Please design the tub that holds the motor and gears of a vacuum cleaner's brush roller. Zero is the roller axis on the roller housing's end face; z points away from the roller, all in mm.

The axes lie in a row: roller gear (0, 0), compound gear (-13.2, 0), idler (-29.2, 0), motor (-38.5, 0). Tip radii are 10.0, 11.4 and 5.7 for the three gears. Compound gear and idler turn on 2 mm steel pins and fill z = 3.8 to 12.8. The roller gear runs in a 6801 bearing (12 x 21 x 5) at z = -1.6 to 3.4.

The motor's face is at z = 0, on the roller's side: 10 mm boss, two M2.5 holes 16 apart, across the row. The housing has a 24.8 seat for you in its 2 mm end wall, open toward the floor (+x, turned 16° toward -y), and 2.9 screws at (-6.3, -22.6) and (6.7, 22.6). A lid closes the tub at z = 14 with 2.2 screws at (-22, ±13).

Roller torque peaks at 0.25 N m; the motor runs warm at 9,500 rpm. Volume: 300,000 a year.

Gear centres must stay put beside a warm motor, so I use PA6-GF30, injection moulded as an open tub with everything drawn along z.

The floor is 1.8 mm thick. The wall thins from 1.8 to 1.5 mm at its mouth, and follows the gears with at least 0.7 mm of clearance. The pins press into blind holes 2.8 mm deep, in pads that rise to z = 3.6, just under the gears. The motor's boss centres in a 10.1 mm hole.

The bearing sits in a collar that also forms the spigot: 24.4 mm outside, 20.96 mm bore, with a 1.4 mm shoulder at the roller end. The spigot has 0.2 mm of play all round in its seat, and on the seat's open side the 2.9 screws in their 3.3 mm holes hold it as closely. Bearing and housing therefore share one centre to within 0.2 mm. At peak torque the roller gear pushes with 250 / 9.6 = 26 N, which is light for a 6801.

A 7.4 mm wide band across the tub's foot carries both housing screws. Two 5 mm bosses take the lid's screws.

CAD program (build123d, mm):

```python
"""Roller gear case."""

import math
from build123d import *

DRAFT = 0.6
LEAN = math.tan(math.radians(DRAFT))
PIN_PRESS = 0.02
CLEAR = 3.3
SMALL_BOSS = 4.8
SMALL_PILOT = 1.75
PINION_16 = (0.5, 16, 0.3)
IDLER = (0.5, 20, 0.3)
FIRST_WHEEL, FIRST_PINION = (0.5, 44, -0.3), (0.6, 12, 0.3)
ROLLER_FINAL = (0.6, 32, -0.3)
CASE_WALL = 1.8
CASE_DEPTH = 14
STACK = 3.8
PIN = 2
PIN_Z = 0.8
MOTOR_BOSS = 10
MOTOR_HOLES = 16
ROLLER_Y = -18
ROLLER_Z = 18.3
TROUGH_X = (-104, 89.7)
ROLLER_TILT = 16
ROLLER_SCREWS = [(-41.5, 18.1), (5.6, 18.1)]  # y, z in the whole cleaner's coordinates, like ROLLER_Y and ROLLER_Z; ROLLER_EARS has them from the roller axis


def polar(r, angle, at=(0, 0)):
    return (at[0] + r * math.cos(math.radians(angle)), at[1] + r * math.sin(math.radians(angle)))


def bearing_of(a, b):
    return math.degrees(math.atan2(b[1] - a[1], b[0] - a[0]))


def apart(a, b):
    """Centre distance of two gears."""
    return a[0] * ((a[1] + b[1]) / 2 + a[2] + b[2])


def case_radius(gear):
    return gear[0] * (gear[1] / 2 + 1 + gear[2]) + 0.7 + CASE_WALL


ROLLER_TRAIN = [(-sum([0, apart(ROLLER_FINAL, FIRST_PINION), apart(FIRST_WHEEL, IDLER), apart(IDLER, PINION_16)][:k]), 0) for k in (1, 2, 3, 4)]
ROLLER_CASE_SCREWS = [(-22, 13), (-22, -13)]


def frame(origin, x_dir, z_dir):
    return Plane(origin=origin, x_dir=x_dir, z_dir=z_dir).location


ROLLER_FRAME = frame((TROUGH_X[1], ROLLER_Y, ROLLER_Z), (0, *polar(1, ROLLER_TILT - 90)), (1, 0, 0))
ROLLER_EARS = [tuple((ROLLER_FRAME.inverse() * Pos(TROUGH_X[1], y, z)).position)[:2] for y, z in ROLLER_SCREWS]


def upward(shape):
    return [face if face.normal_at().Z > 0 else -face for face in shape.faces()]


def discs(points, d):
    with BuildSketch() as sketch:
        with Locations(*points):
            Circle(d / 2)
    return sketch.sketch


def disc(d, at=(0, 0)):
    return discs([at], d)


def hull(circles):
    """The outline of a band drawn round circles, each (centre, radius)."""
    order = []
    for angle in range(360):
        x, y = polar(1, angle + 0.3)
        outermost = max(circles, key=lambda c: c[0][0] * x + c[0][1] * y + c[1])
        if outermost not in order[-1:]:
            order.append(outermost)
    order = order[:-1] if order[0] == order[-1] else order
    pairs = list(zip(order, order[1:] + order[:1]))
    turns = [bearing_of(a, b) - math.degrees(math.acos((ra - rb) / math.dist(a, b))) for (a, ra), (b, rb) in pairs]
    with BuildSketch() as sketch:
        with BuildLine():
            for k, ((a, ra), (b, rb)) in enumerate(pairs):
                middle = turns[k - 1] + (turns[k] - turns[k - 1]) % 360 / 2
                ThreePointArc(polar(ra, turns[k - 1], a), polar(ra, middle, a), polar(ra, turns[k], a))
                Line(polar(ra, turns[k], a), polar(rb, turns[k], b))
        make_face()
    return Sketch(upward(sketch.sketch))


def slot(a, b, width):
    return hull([(a, width / 2), (b, width / 2)])


ADD = Mode.ADD
CUT = Mode.SUBTRACT
LOOSE = Mode.PRIVATE


def pad(sketch, z0, z1, draft=DRAFT, mode=ADD, plane=Plane.XY):
    """Extrudes a sketch from z0, where it has its size, to z1, narrowing by the draft."""
    body = extrude(upward(sketch), abs(z1 - z0), dir=(0, 0, 1), taper=draft, mode=LOOSE)
    body = plane.location * Pos(0, 0, z0) * (body if z1 > z0 else body.mirror(Plane.XY))
    if mode != LOOSE:
        add(body, mode=mode)
    return body


def plate(sketch, z0, z1, mode=ADD, plane=Plane.XY):
    return pad(sketch, z0, z1, 0, mode, plane)


def pocket(sketch, z0, z1, draft=DRAFT, plane=Plane.XY):
    return pad(sketch, z0, z1, draft, CUT, plane)


def holes(points, d, z0, z1, plane=Plane.XY):
    return plate(discs(points, d), z0, z1, CUT, plane)


def pilots(points, d, mouth, floor):
    """Drafted holes that have their size halfway down."""
    return pocket(discs(points, d + abs(mouth - floor) * LEAN), mouth, floor)


def case_outline(axes, radii, grow=0):
    return hull([(at, r + grow) for at, r in zip(axes, radii)])


ROLLER_RADII = [12.6, case_radius(FIRST_WHEEL), 9, 12.8]


def motor_screws(axes):
    return [polar(MOTOR_HOLES / 2, bearing_of(axes[3], axes[1]) + a, axes[3]) for a in (90, -90)]


def gear_case(axes, radii, screws, ears=()):
    """The tub that carries motor and gear pins; used inside BuildPart."""
    outline = case_outline(axes, radii)
    nearest = lambda point: min(axes, key=lambda at: math.dist(at, point))
    pad(outline, 0, CASE_DEPTH)
    for ear in ears:
        pad(slot(ear, polar(5, bearing_of(ear, nearest(ear)), ear), 7.4), 0, CASE_WALL)
    pocket(case_outline(axes, radii, -CASE_WALL + 0.13), CASE_DEPTH, CASE_WALL)
    pad(discs(screws, SMALL_BOSS + 0.2), 0, CASE_DEPTH)
    pilots(screws, SMALL_PILOT, CASE_DEPTH, CASE_WALL + 2)
    plate(discs(axes[1:3], 5), CASE_WALL, STACK - 0.2)
    holes(axes[1:3], PIN - PIN_PRESS, PIN_Z, STACK)
    holes([axes[3]], MOTOR_BOSS + 0.1, 0, CASE_WALL)
    holes(motor_screws(axes), 2.7, 0, CASE_WALL)
    if ears:
        holes(ears, CLEAR, 0, CASE_WALL)


with BuildPart() as case:
    gear_case(ROLLER_TRAIN, ROLLER_RADII, ROLLER_CASE_SCREWS)
    plate(slot(*ROLLER_EARS, 7.4) - case_outline(ROLLER_TRAIN, ROLLER_RADII, -1), 0, CASE_WALL)
    holes(ROLLER_EARS, CLEAR, 0, CASE_WALL)
    pad(disc(24.4), 0, -3, 1)
    pad(disc(24), CASE_WALL, 3.4, 1)
    pilots([(0, 0)], 21 - 0.04, 3.4, -1.6)  # 6801 bearing
    pocket(disc(18), 0, -3)
    holes(ROLLER_TRAIN[1:3], PIN - PIN_PRESS, PIN_Z, STACK)

result = case.part
```
